Please design the rod that joins the piston of a 50 mm air cylinder to its tooling plate. It pushes with 1,571 N and pulls with 1,410 N.

Measure from the piston's middle plane, forwards positive, slide retracted:
- The piston has an 11 mm bore, chamfered 0.5 mm at both ends, and is clamped between +5 and -5 mm. Behind it come a 2 mm washer and an M10 nut, 8.4 mm high. The rear cover leaves room to -18.5 mm.
- The body's front face is at 73 mm. Just inside it are a seal for a 16 mm rod and a bush that closes to 16 mm. Both are slid over the rod's front end.
- The plate's underside is at 81.5 mm, with a 16.5 mm seat, 1 mm deep. An M10 screw reaches 17.5 mm into the rod.

The rod must be held still while nut and screw are tightened. Air may be damp. Quantity: 1,500 a year.

Damp air and a sliding seal call for a smooth rod that won't rust, so I use stainless 303, turned at both ends and ground to 15.96 mm. That leaves 0.04 mm of play in the bush.

The piston bears on a shoulder and is centred by an 11 mm spigot. Behind it, the M10 thread runs out into a 7.7 mm relief, so the nut clamps before it can jam. The pull there is 1,410 N / 46.6 mm² = 30 MPa. The stud ends 17 mm behind the piston's middle, 1.5 mm short of the cover.

The front end has 20 mm of full M10 thread for the screw's 17.5 mm. Two flats, 13.9 mm across, take a 14 mm spanner; they stay outside the body when retracted. The plate's seat covers 1 mm of their 6 mm, so the screw is tightened with a thin spanner on them, 5 mm at most. The seal has to pass them during assembly, so they run out in 30° ramps and the rod's nose tapers at 20°.

CAD program (CadQuery, mm):

```python
"""Piston rod. The origin is in the shoulder that the piston bears on."""

from math import radians, tan
import cadquery as cq

M10 = (10, 1.5, 8.5)
TAP_LEAD = 2.5  # pitches of unfinished thread at a tap's tip; every thread length below is full thread
DRILL_POINT = 140
MOUTH = 0.2  # countersink beyond a hole's diameter, a side
LEAD_IN = 0.5
EDGE = 0.3
BODY_L = 96
PLATE_GAP = 8.5
PISTON_SEAT_DEPTH = 1
GUIDE_OUT = 18.5
ROD_THREAD_L, ROD_DRILL_L = 20, 27
ROD_D = 16
PLAY = 0.04  # of a running fit; it comes off the piston rod
ROD_NOSE_L, ROD_NOSE_ANGLE = 1.5, 20  # leads the rod through its seal
FLATS_AF, FLATS_L, FLATS_RAMP = 13.9, 6, 30
SPIGOT_D, SPIGOT_L, SPIGOT_ROOT = 11, 9, 0.4
STUD_END, STUD_CHAMFER = 22, 1
STUD_RELIEF_D, STUD_RELIEF_W, STUD_RELIEF_RAMP = 7.7, 3, 30  # the thread runs out into it, so the nut can't jam before it clamps
STOP_DEPTH = 13
HALF_L = 9
HUB_L = 5
BUMPER_PROUD = 1
REAR_Z = GUIDE_OUT
FRONT_Z = REAR_Z + BODY_L
PLATE_Z = FRONT_Z + PLATE_GAP
PISTON_Z = REAR_Z + STOP_DEPTH + BUMPER_PROUD + HALF_L
SHOULDER_Z = PISTON_Z + HUB_L
ROD_L = PLATE_Z + PISTON_SEAT_DEPTH - SHOULDER_Z


def point_length(d, angle=DRILL_POINT):
    return d / 2 / tan(radians(angle / 2))


def ramp_length(wide, narrow, angle):
    """Of the slope between two diameters."""
    return (wide - narrow) / 2 / tan(radians(angle))


def tap_depth(thread, length):
    """How far the tap's tip goes for this length of full thread."""
    return round(length + TAP_LEAD * thread[1], 1)


def revolved(*corners):
    """A round piece, from the corners (diameter, z) of half its section."""
    return (
        cq.Workplane("XZ")
        .polyline([(d / 2, z) for d, z in corners])
        .close()
        .revolve(360, (0, 0, 0), (0, 1, 0))
    )


def tapped_hole(thread, length, drilled):
    """Goes down from z = 0. It has a countersink and the drill's point."""
    major, _, drill = thread
    tapped = tap_depth(thread, length)
    return revolved(
        (0, 0), (major + 2 * MOUTH, 0), (major, -MOUTH), (major, -tapped),
        (drill, -tapped), (drill, -drilled), (0, -drilled - point_length(drill)),
    )


d, spigot, stud = ROD_D - PLAY, SPIGOT_D - PLAY, M10[0]
thread_end = -SPIGOT_L - STUD_RELIEF_W
nose = d - 2 * ROD_NOSE_L * tan(radians(ROD_NOSE_ANGLE))
rod = revolved(
    (0, -STUD_END), (stud - 2 * STUD_CHAMFER, -STUD_END), (stud, STUD_CHAMFER - STUD_END),
    (stud, thread_end), (STUD_RELIEF_D, thread_end + ramp_length(stud, STUD_RELIEF_D, STUD_RELIEF_RAMP)),
    (STUD_RELIEF_D, -SPIGOT_L), (stud, -SPIGOT_L), (spigot, LEAD_IN - SPIGOT_L), (spigot, 0),
    (d - 2 * EDGE, 0), (d, EDGE), (d, ROD_L - ROD_NOSE_L), (nose, ROD_L), (0, ROD_L),
)
for root_d, z in ((spigot, 0), (STUD_RELIEF_D, -SPIGOT_L)):
    rod = (
        rod.edges("%CIRCLE")
        .filter(lambda e: abs(e.radius() - root_d / 2) < 1e-3 and abs(e.Center().z - z) < 1e-3)
        .fillet(SPIGOT_ROOT)
    )
rod = rod.cut(tapped_hole(M10, ROD_THREAD_L, ROD_DRILL_L).translate((0, 0, ROD_L)))

# Flats for a 14 mm spanner; they run out in ramps, which the rod seal passes unharmed
foot = ROD_L - FLATS_L
flat = (
    cq.Workplane("YZ")
    .polyline([
        (FLATS_AF / 2, ROD_L),
        (FLATS_AF / 2, foot),
        (ROD_D / 2, foot - ramp_length(ROD_D, FLATS_AF, FLATS_RAMP)),
        (ROD_D / 2, ROD_L),
    ])
    .close()
    .extrude(ROD_D / 2, both=True)
)
result = rod.cut(flat).cut(flat.mirror("XZ"))
```
